In a gear hobbing machine the table's drive is made of two shafts in line, and this part joins them.

- Both shaft ends are 40 mm in diameter, with a 2 mm gap between them. Take the middle of the gap as datum.
- Each shaft has a parallel key 12 mm wide and 32 mm long, its middle 25 mm from the datum.
- A circlip on the first shaft stands 50 mm to one side; a shoulder on the second stands 50 mm to the other.
- The second shaft is pushed in endwise after the first is in place.
- It carries 170 N m, and any looseness shows up in the gear being cut.
- 20 a year.

The shafts are in line and the second enters endwise, so a plain sleeve will do: one through bore and one keyway from end to end. A split clamp would take up play at the keys, but it would add screws and imbalance, and closely fitted keys do the same.

It's 100 mm long, which fills the space between circlip and shoulder and covers both keys completely. With 170 N m, each key is pressed with 170/0.02 = 8.5 kN. On 20 mm of straight flank, 3 mm high, that is about 140 MPa, which C45 stands.

The outside is 96 mm. That leaves nearly 25 mm of metal over the keyway, so the sleeve is much stiffer in torsion than the shafts it joins. The ends have 3 mm chamfers, and the bore has a lead-in at each end for the shaft that is fitted last. It is turned from bar and the keyway is broached.

The keys must fit without play, and as drawn they don't: the keyway is a full 12 mm wide, and a stock key can be 0.043 mm under that, which lets the shaft turn by 0.12°. So the keyway must be narrowed to 12 P9, which is 11.94 to 11.98 mm. Pick keys that are wider than it, and ease their flanks above the shaft until they just push in.

CAD program (build123d, mm):

```python
"""Muff."""

from build123d import *

HERE = Location()
CUT = Mode.SUBTRACT


def both(half, middle=0):
    return middle - half, middle + half


KEY = {35: (10, 8, 5, 3.3), 38: (10, 8, 5, 3.3), 40: (12, 8, 5, 3.3), 42: (12, 8, 5, 3.3), 50: (14, 9, 5.5, 3.8), 65: (18, 11, 7, 4.4), 80: (22, 14, 9, 5.4)}  # DIN 6885
CORNER_R = 0.5  # in the keyway
MUFF_L = 100


def block(xs, ys, zs, r=0, along=Axis.Z, mode=Mode.ADD):
    """A block between limits; r rounds its edges along one axis."""
    (x0, x1), (y0, y1), (z0, z1) = sorted(xs), sorted(ys), sorted(zs)
    solid = Solid.make_box(x1 - x0, y1 - y0, z1 - z0, Plane((x0, y0, z0)))
    add(solid.fillet(r, solid.edges().filter_by(along)) if r else solid, mode=mode)


def outline(corners, plane=Plane.XY):
    """A sketch through corners (u, v) or (u, v, radius)."""
    with BuildSketch(plane) as sketch:
        with BuildLine():
            Polyline(*[c[:2] for c in corners], close=True)
        make_face()
        for u, v, radius in (c for c in corners if len(c) == 3):
            fillet(sketch.vertices().sort_by_distance((u, v, 0))[0], radius)
    return sketch.sketch


def turned(corners, at=HERE, mode=Mode.ADD):
    """An outline in (radius, z), revolved about the z axis of a place."""
    add(Solid.revolve(outline(corners, Plane.XZ).face(), 360, Axis.Z).moved(at), mode=mode)


def stepped(*steps, start=0, hole=0, edge=1):
    """A turned piece of steps (diameter, up to z), chamfered at both ends."""
    corners, z = [(hole / 2, start), (steps[0][0] / 2 - edge, start)], start + edge
    for d, end in steps:
        corners += [(d / 2, z), (d / 2, end)]
        z = end
    corners[-1:] = [(d / 2, z - edge), (d / 2 - edge, z), (hole / 2, z)]
    turned(corners)


def keyed_bore(d, span, play=0, key=None, leads=(1, 1)):
    width, _, _, depth = key or KEY[d]
    fit_bore(d + play, span, leads)
    block((0, d / 2 + depth), both((width + play) / 2), span, CORNER_R, mode=CUT)


def fit_bore(d, span, leads=(1, 1)):
    """A bore about the z axis, with a lead-in at either end."""
    (low, top), r = span, d / 2
    turned(list(dict.fromkeys([(0, low), (r + leads[0], low), (r, low + leads[0]), (r, top - leads[1]), (r + leads[1], top), (0, top)])), mode=CUT)


with BuildPart() as muff:
    stepped((96, MUFF_L / 2), start=-MUFF_L / 2, edge=3)
    keyed_bore(40, both(MUFF_L / 2))

result = muff.part
```
